On a worn arm frame the shoulder hinge sits behind the wearer, while the upper-arm tube runs beside him. Design the member that leads back from that tube toward the hinge.

Datum: the arm tube's rear edge, at hinge height. The arm tube is 6061, 38 x 16 x 1 mm, with its broad faces inboard and outboard. At the rear, a knee of the same section turns inboard by 90 degrees. Its rear face is 131.4 mm behind the datum, and a 1 mm web lies in the corner. Both joints are permanent.

A sheet strap on the inboard face needs a hole for a 4 mm blind rivet 98 mm back, at mid-height. The right arm's cable runs underneath, held by a push-in tie for a 4.8 mm hole, 77 mm back.

Vertical bending grows from 5 N m at the front to 9 N m at the rear. Twenty a year; the same piece should fit both arms.

Bending is vertical, so the 38 mm side stands upright. With 1 mm walls the section modulus is about 990 mm³, and 9 N m gives 9 MPa. The section also matches both neighbours for welding, as does 6061.

The front end is square and butts on the arm tube's edge. The rear is mitred at 45 degrees for the knee. The outboard face is 130.7 mm long: the corner lies 131.4 mm back, and half the slanted web takes 0.7 mm.

The rivet hole, 4.1 mm, goes through the inboard wall only.

Only one tie hole is needed, but I drill 4.8 mm holes in both narrow walls. Turned over for the other arm, the piece then still has a hole underneath. The holes also let gas out during welding. They sit where bending is greatest across the section, yet the stress in the wall that is left stays near 9 MPa. At the holes' edges it peaks at some 22 MPa, still low for 6061.

CAD program (OpenSCAD, mm):

```openscad
/* Arm spur. It runs along x from the arm tube's rear edge, with its outboard face on y = 0.
   Sizes named _Y count from that tube's front edge, 38 mm further forward. */

$fn = 96;

RIVET_HOLE = 4.1;
TIE_HOLE = 4.8;
TUBE_W = 38;
TUBE_H = 16;
TUBE_WALL = 1;
WEB_T = 1;
HINGE_Y = 173;  // front face of the shoulder post
SPUR_RIVET_Y = 136;
SECTOR_T = 3;
SECTOR_GAP = 0.6;
SPUR_TIE_Y = 115;  // the harness lies under the spur

MITRE = 45;
CORNER_TAKES = WEB_T / 2 / cos(MITRE);  // from the length of the tube on each side of a square corner
KNEE_Y = HINGE_Y - SECTOR_GAP - SECTOR_T;  // the knee's rear face
LENGTH = KNEE_Y - CORNER_TAKES - TUBE_W;

// Along x, its outer broad face on y = 0 and of this length, mitred at its end.
module tube(length, end = 0, wall = TUBE_WALL) {
    difference() {
        linear_extrude(TUBE_W, center = true)
            polygon([[0, 0], [0, -TUBE_H], [length - TUBE_H * tan(end), -TUBE_H], [length, 0]]);
        translate([length / 2, -TUBE_H / 2, 0])
            cube([length + 2 * TUBE_H, TUBE_H - 2 * wall, TUBE_W - 2 * wall], center = true);
    }
}

difference() {
    tube(LENGTH, end = MITRE);

    // Rivet hole in the inner broad wall
    translate([SPUR_RIVET_Y - TUBE_W, -TUBE_H, 0])
        rotate([90, 0, 0])
            cylinder(d = RIVET_HOLE, h = TUBE_H / 2, center = true);

    // In both narrow walls, so that one piece serves either arm; they also vent the welds.
    for (k = [-1, 1])
        translate([SPUR_TIE_Y - TUBE_W, -TUBE_H / 2, k * TUBE_W / 2])
            cylinder(d = TIE_HOLE, h = 4 * TUBE_WALL, center = true);
}
```
